The hydraulic cylinder that drives a grinding machine's table needs its rod-end block, 60 a year, for oil at 40 bar with short peaks of about 125 bar when the piston is cushioned. Measured from the block's tube-side face and the cylinder's axis, a tube 75 outside and 63 inside, its bore opened to 65 at the end as a lead-in for the seal, reaches 12 in; a gland with a 65 pilot seats 80 along, its 15 thick flange held by four M8x30 screws on an 86 circle at 45 degrees; and the bed's pad lies 40 below the axis, with M12 threads at 14 and 66 along and 68 to each side. A G1/2 union with 14 of thread comes up through the pad 28 along and 31 to one side, the piston with its 63.8 seal goes in from the gland's end, and trapped air must escape at the top.

The tube has to be welded on and the block bolted flat, so I mill it from S355, which welds well. Socket and gland seat are bored in one set-up, which keeps tube and rod in line. The socket leaves only 2.5 of steel under the tube, and oil gets round the tube's end as far as the weld: at 125 bar that edge sees 12.5 × 75 / 5 = 188 MPa, where S355 this thick yields at 315. It would burn away under the weld, so 3 of stock must stay on the sole until the tube is welded, and the sole is then milled to 40 below the axis.

The bore is 65 right through, so the 63.8 seal passes the oil port untouched. A 1.5 chamfer at the mouth leads seal and gland in. Under the bore 7.5 of steel remains; at 125 bar that sees 12.5 × 65 / 15 = 54 MPa.

That wall is too thin for the union's thread. At 31 to the side, the steel below the bore is at least 14.8 thick, which holds it.

The peak pushes the gland out with at most 22 kN, or 5.5 kN a screw, and each M8 has 15 of thread engaged. Feet 20 thick and 170 across take the M12 screws. An M10 × 1 hole in the top bleeds the bore.

The part in OpenSCAD (millimetres):

```openscad
// Cylinder head.

$fn = 96;
eps = 0.01;

M8_PITCH = 1.25;
M12_CLEARANCE = 13.5;
G_HALF = 20.96;  // ISO 228 pipe thread
G_HALF_PITCH = 1.814;
G_HALF_STUD = 14;  // the union's thread length

RAM_Z = 782;
RAM_BORE = 63;
RAM_TUBE = 75;
RAM_BLOCK = 80;
RAM_SEAT = RAM_Z - 40;
RAM_SOCKET = 12;
GLAND_FLANGE = 15;
GLAND_SEAT = RAM_BORE + 2;  // the piston's seal passes the head's ports untouched, and meets the tube's lead-in
SEAT_LEAD_IN = 1.5;
RAM_TOP = 42;
RAM_SIDE = 45;
RAM_FOOT = 85;
RAM_SOCKET_D = RAM_TUBE + 0.04;
sole = RAM_SEAT - RAM_Z;

// port G1/2, beside the middle, where the wall is as thick as the union's thread is long
HEAD_PORT = [28, 31, sole];
HEAD_PORT_DEPTH = 30;
HEAD_PORT_THREAD = G_HALF_STUD + 0.5;  // ISO 1179

BLEED_HOLE = [44, 0, RAM_TOP];
BLEED_HOLE_D = 10;
BLEED_HOLE_DEPTH = 22;

RAM_SCREWS_GRIP = 20;
RAM_SCREWS_X = [14, 66];
RAM_SCREWS_Y = [-68, 68];

GLAND_SCREWS_D = 8;
GLAND_SCREWS_LENGTH = 30;
GLAND_SCREWS_CIRCLE = 86;

// Points of an arc about c, from angle a0 to a1
function arc(c, r, a0, a1, steps = 24) =
    [for (i = [0 : steps]) let (a = a0 + (a1 - a0) * i / steps) c + r * [cos(a), sin(a)]];

// Closes half a section by its mirror image.
function both_sides(half) =
    concat(half, [for (i = [len(half) - 1 : -1 : 0]) [-half[i][0], half[i][1]]]);

module block_section() {
    shoulder = sole + RAM_SCREWS_GRIP;
    polygon(both_sides(concat(
        [[RAM_FOOT, sole]],
        arc([RAM_FOOT - 2, shoulder - 2], 2, 0, 90),
        arc([RAM_SIDE + 11, shoulder + 11], 11, 270, 180),
        arc([RAM_SIDE - 6, RAM_TOP - 6], 6, 0, 90)
    )));
}

module head_port() {
    translate(HEAD_PORT - [0, 0, eps]) {
        cylinder(d = G_HALF - G_HALF_PITCH, h = HEAD_PORT_DEPTH + eps);
        cylinder(d = G_HALF, h = HEAD_PORT_THREAD + eps);
    }
}

module bleed_hole() {
    translate(BLEED_HOLE - [0, 0, BLEED_HOLE_DEPTH])
        cylinder(d = BLEED_HOLE_D, h = BLEED_HOLE_DEPTH + eps);
}

module clear_holes() {
    for (x = RAM_SCREWS_X, y = RAM_SCREWS_Y)
        translate([x, y, sole - eps])
            cylinder(d = M12_CLEARANCE, h = RAM_SCREWS_GRIP + 2 * eps);
}

// Tapped 2 pitches past the screw's tip, and drilled 2 pitches further.
module tap_holes() {
    reach = GLAND_SCREWS_LENGTH - GLAND_FLANGE;
    for (a = [45 : 90 : 315])
        rotate([a, 0, 0])
            translate([RAM_BLOCK + eps, 0, GLAND_SCREWS_CIRCLE / 2])
                rotate([0, -90, 0]) {
                    cylinder(d = GLAND_SCREWS_D, h = reach + 2 * M8_PITCH + eps);
                    cylinder(d = GLAND_SCREWS_D - M8_PITCH, h = reach + 4 * M8_PITCH + eps);
                }
}

module cylinder_block() {
    difference() {
        rotate([90, 0, 90])
            linear_extrude(RAM_BLOCK)
                block_section();
        translate([-eps, 0, 0])
            rotate([0, 90, 0])
                cylinder(d = RAM_SOCKET_D, h = RAM_SOCKET + eps);
        head_port();
        bleed_hole();
        clear_holes();
    }
}

module gland_seat() {
    rotate([0, 90, 0]) {
        translate([0, 0, -eps])
            cylinder(d = GLAND_SEAT, h = RAM_BLOCK + 2 * eps);
        translate([0, 0, RAM_BLOCK - SEAT_LEAD_IN])
            cylinder(r1 = GLAND_SEAT / 2, r2 = GLAND_SEAT / 2 + SEAT_LEAD_IN + eps, h = SEAT_LEAD_IN + eps);
    }
}

module head() {
    difference() {
        cylinder_block();
        gland_seat();
        tap_holes();
    }
}

head();
```
